Pressed on a 35 mm k5 crank journal, this ring is the track on which 14 rollers of 10 mm diameter run, inside a 64 mm outer raceway with 0.04 mm of clearance on diameter. Take the end that enters the rollers first as datum: the ring is 17 mm wide, the rollers lie from 3 to 14 mm, and their corners are 0.5 mm. The journal's 42 mm shoulder, with a fillet of up to 1 mm, bears on the far end and pushes the ring toward the datum end with up to 2.5 kN, which the roller ends must stop. The other way the ring must slide out freely, and keep full roller contact over the first 0.5 mm. On entry the top rollers may hang 0.7 mm low. A cage round the ring has a bore of 51.3 mm at least and floats by 0.35 mm. One roller may press with 17.9 kN. The yearly need is 200,000.

Thrust one way and freedom the other mean one rib, at the shoulder end. It is 2.98 mm thick and 48.2 mm across, which covers 1.4 mm of each flat roller end and clears the cage by 1.5 mm when centred. Shear at its root under 2.5 kN is about 6 MPa.

The raceway is 64 − 20 − 0.04 = 43.96 mm. Contact pressure reaches about 4,000 MPa, the limit for hardened bearing steel at rest, so the ring is 100Cr6, forged, turned, hardened and ground. A round relief 0.1 mm deep at the rib's foot lets the wheel run out.

The datum end is a 17° cone, 2.8 mm long. It rises 0.86 mm, more than the 0.7 mm by which rollers hang, and ends before the roller starts. With the roller's corner, that leaves about 0.7 mm of travel before any contact is lost.

The bore corner is 1.5 mm at the shoulder, to clear its fillet, and 0.8 mm at the open end. Both leave the ground faces at 20°, so that grinding keeps them whole.

The model, in FreeCAD:

```python
"""Inner ring. One rib on top, and a lead-in at the open end."""

from math import radians, sqrt, tan

import FreeCAD as App
import Part
from FreeCAD import Vector

BORE = 35  # ISO 15, for a 35 k5 shaft
WIDTH = 17  # ISO 15
BORE_CORNER = 1.5
OPEN_CORNER = 0.8  # ISO 582: 0.6 to 1 at the end of the bore that has no rib
RUN_OUT = 20  # degrees at which these corners leave the ground faces, so that grinding leaves them whole
ROLLER_D = 10
ROLLER_L = 11
CLEARANCE = 0.04  # radial, ISO 5753 normal group; set by matching the rings with graded rollers
END_PLAY = 0.04  # of the rollers between the ribs
OUTER_RACE = 64
INNER_RACE = OUTER_RACE - 2 * ROLLER_D - CLEARANCE
RIB = (WIDTH - ROLLER_L - END_PLAY) / 2
INNER_RIB_D, INNER_RIB_CHAMFER = 48.2, 0.6
RIB_EDGE = 0.2  # chamfer that lets oil onto the guiding face of a rib
RELIEF_R, RELIEF_DEPTH = 0.3, 0.1  # it clears the roller's corner, and ends where its straight side begins
LEAD_L, LEAD_ANGLE, LEAD_CORNER = 2.8, 17, 0.6  # cone that lifts sagging rollers onto the inner raceway
PITCH_R = (OUTER_RACE + INNER_RACE) / 4


def corner(shape, r, z):
    """Picks the round edge of a ring at this (radius, height) point."""
    return [
        e for e in shape.Edges
        if isinstance(e.Curve, Part.Circle)
        and abs(e.Curve.Radius - r) < 1e-3
        and abs(e.Curve.Center.z - z) < 1e-3
    ]


def run_outs(r, z, width):
    """Three points that take the place of a ring's corner at (r, z), from its face to its bore or outside."""
    apex = width / (1 + 1 / tan(radians(RUN_OUT)))
    across, along = 1 if r < PITCH_R else -1, 1 if z < WIDTH / 2 else -1
    return [(r + across * a, z + along * b) for a, b in ((width, 0), (apex, apex), (0, width))]


bore, race, rib, guide = BORE / 2, INNER_RACE / 2, INNER_RIB_D / 2, WIDTH - RIB
nose = race - LEAD_L * tan(radians(LEAD_ANGLE))
top, foot = run_outs(bore, WIDTH, BORE_CORNER), run_outs(bore, 0, OPEN_CORNER)

# The relief is an arc about (relief_x, relief_z), from the raceway to the guiding face
relief_x, relief_z = race - RELIEF_DEPTH + RELIEF_R, guide - RELIEF_R
relief_start = relief_z - sqrt(RELIEF_R**2 - (relief_x - race) ** 2)
relief = Part.Arc(
    Vector(race, 0, relief_start),
    Vector(race - RELIEF_DEPTH, 0, relief_z),
    Vector(relief_x, 0, guide),
).toShape()

points = [
    (relief_x, guide),
    (rib - RIB_EDGE, guide),
    (rib, guide + RIB_EDGE),
    (rib, WIDTH - INNER_RIB_CHAMFER),
    (rib - INNER_RIB_CHAMFER, WIDTH),
    *top,
    *reversed(foot),
    (nose, 0),
    (race, LEAD_L),
    (race, relief_start),
]
outline = Part.makePolygon([Vector(x, 0, z) for x, z in points])
profile = Part.Face(Part.Wire([relief] + outline.Edges))

result = profile.revolve(Vector(0, 0, 0), Vector(0, 0, 1), 360)
result = result.makeFillet(BORE_CORNER, corner(result, *top[1]))
result = result.makeFillet(OPEN_CORNER, corner(result, *foot[1]))
result = result.makeFillet(LEAD_CORNER, corner(result, nose, 0))
Part.show(result)
```
